Background: a small still condenser carries vapour through six tubes, with water round them inside a shell. This part closes one end and clamps to the column. Each condenser takes two, so 2,000 a year.

Requirements, measured from the gasket face and the axis:
- Clamp end to ISO 2852 size 101.6: 119 mm across, rim 2.85 mm, back bevel 20 degrees, groove of 2 mm radius, 1.6 mm deep, on a 110 mm circle.
- Six tubes, 19 mm outside with a 1.5 mm wall: one on the axis, five evenly on a 61 mm circle. They end flush with the gasket face and are fixed at both ends of the condenser.
- Shell tube, 101.6 mm outside with a 2 mm wall, its square end 8 mm behind the face and chamfered 0.3 mm on the outer edge, which clears the root radius of the cuff.
- Joints permanent and watertight, without crevices on the water side. Tubes and shell are 304.
- Water at 10.4 bar in proof; tubes sometimes 60 K hotter than the shell.

One piece of 304 serves as flange and tube sheet, which saves a weld between them. A laser-cut disc is turned from both sides; the outer holes and the groove are milled.

The sheet is 3 mm thick. Alone it would reach 0.75 × 1.04 × (48.8/3)² = 206 MPa at proof, about yield, but the welded tubes stay it and leave clear circles of only 12.1 mm radius, or 13 MPa. A 6 mm sheet would be eight times as stiff and push back harder on hot tubes.

Holes are 19.15 mm. A 1 mm chamfer on the water side guides the tubes in and leaves a 2 mm land to fuse through.

Behind the sheet, a neck with the shell's 97.6 mm bore runs back to the joint, with a 2 mm radius in the corner. A cuff 1 mm deep and 0.8 mm thick, bored 102 mm, centres the shell and melts into the weld bead.

The part in FreeCAD (millimetres):

```python
"""Tube plate. Gasket face on z = 0, water side below."""

from math import cos, pi, radians, sin, tan

import FreeCAD as App
import Part
from FreeCAD import Vector

EDGE = 0.3  # broken edges
FLANGE_D = 119
RIM_T = 2.85
BEVEL = 20
GROOVE_PCD = 110
GROOVE_R = 2
GROOVE_DEPTH = 1.6
SHELL_D = 101.6
SHELL_WALL = 2
SEAM = 8  # gasket face to butt joint
PLATE_T = 9
CUFF_D = 103.6  # the cuff centres the shell from outside, and melts into the bead of its weld
CUFF_R = 0.6
NECK_R = 2
CUFF_BORE = 102
CUFF_ROOT_R = 0.4
SHEET_T = 3  # stayed by the tubes, and thin enough to give when they grow hot
RECESS_R = 2
HOLE_D = 19.15
HOLE_LEAD = 1  # on the water side: finds the tubes, and leaves a land of 2 that the weld fuses right through
TUBE_PCD = 61
RING_TUBES = 5
SHELL_BORE = SHELL_D - 2 * SHELL_WALL
BEVEL_T = RIM_T + (FLANGE_D - CUFF_D) / 2 * tan(radians(BEVEL))
TUBE_PLACES = [(0, 0)] + [
    (TUBE_PCD / 2 * cos(2 * pi * i / RING_TUBES), TUBE_PCD / 2 * sin(2 * pi * i / RING_TUBES)) for i in range(RING_TUBES)
]


def circles(shape, diameter, z):
    """Returns the shape's circular edges of this diameter at height z."""
    return [
        e for e in shape.Edges
        if isinstance(e.Curve, Part.Circle)
        and abs(e.Curve.Radius - diameter / 2) < 1e-3
        and abs(e.Curve.Center.z - z) < 1e-3
    ]


section = [(0, 0), (0, -SHEET_T), (SHELL_BORE / 2, -SHEET_T), (SHELL_BORE / 2, -SEAM), (CUFF_BORE / 2, -SEAM), (CUFF_BORE / 2, -PLATE_T),
           (CUFF_D / 2, -PLATE_T), (CUFF_D / 2, -BEVEL_T), (FLANGE_D / 2, -RIM_T), (FLANGE_D / 2, 0), (0, 0)]
profile = Part.Face(Part.makePolygon([Vector(x, 0, z) for x, z in section]))

plate = profile.revolve(Vector(0, 0, 0), Vector(0, 0, 1), 360)
plate = plate.makeFillet(RECESS_R, circles(plate, SHELL_BORE, -SHEET_T))
plate = plate.makeFillet(CUFF_ROOT_R, circles(plate, CUFF_BORE, -SEAM))
plate = plate.makeFillet(CUFF_R, circles(plate, CUFF_D, -PLATE_T))
plate = plate.makeFillet(NECK_R, circles(plate, CUFF_D, -BEVEL_T))
plate = plate.makeChamfer(EDGE, circles(plate, FLANGE_D, -RIM_T) + circles(plate, FLANGE_D, 0))

groove = Part.makeTorus(GROOVE_PCD / 2, GROOVE_R, Vector(0, 0, GROOVE_R - GROOVE_DEPTH))
plate = plate.cut(groove)

holes = [Part.makeCylinder(HOLE_D / 2, PLATE_T, Vector(x, y, -PLATE_T)) for x, y in TUBE_PLACES]
plate = plate.cut(holes)
plate = plate.makeChamfer(HOLE_LEAD, circles(plate, HOLE_D, -SHEET_T))

result = plate
Part.show(result)
```
